On a 15 mm pivot shaft that joins the two halves of a robot's chassis, a DIN 471 circlip, 15 × 1, has to hold a 6802 ball bearing without touching its outer ring. Taking the bearing's end face as datum, the inner ring's face runs from 15 to 17.9 mm in diameter, the outer ring starts at 18 mm, and the circlip's lugs reach 21.5 mm; the shaft may run on by up to 6 mm, of which clip and land need 3 mm, and the groove will be cut to suit this part. The front wheels can pull on the joint with 46 N, the pivot rocks only 1.5° each way, and five pieces a year are wanted.

The circlip is wider than the inner ring, so set directly against the bearing it would rub on the outer ring. A plain ring between the two moves it away.

- **Length:** 1.5 mm clears the outer ring by more than the clip's own thickness and uses half of the 3 mm available.
- **Outside:** 17.5 mm stays within the inner ring's 17.9 mm face, so the spacer cannot touch the outer ring either.
- **Bore:** 15.1 mm slides on to the shaft by hand.

The face area is π/4 × (17.5² − 15.1²) = 61 mm², so 46 N presses with 0.75 MPa. Strength does not decide the material. Aluminium 6061 bar is turned, bored and parted in one set-up, then tumbled to break the edges.

The part in CadQuery (millimetres):

```python
"""Bearing spacer. Between the bearing's inner ring and the circlip, whose lugs it keeps clear of the outer ring."""

import cadquery as cq

ROCKER_BORE = 15
JOURNAL_SHOULDER = 17.5
RING_SPACER_L = 1.5
SLIP = 0.1

result = (
    cq.Workplane("XY")
    .circle(JOURNAL_SHOULDER / 2)
    .circle((ROCKER_BORE + SLIP) / 2)
    .extrude(RING_SPACER_L)
)
```
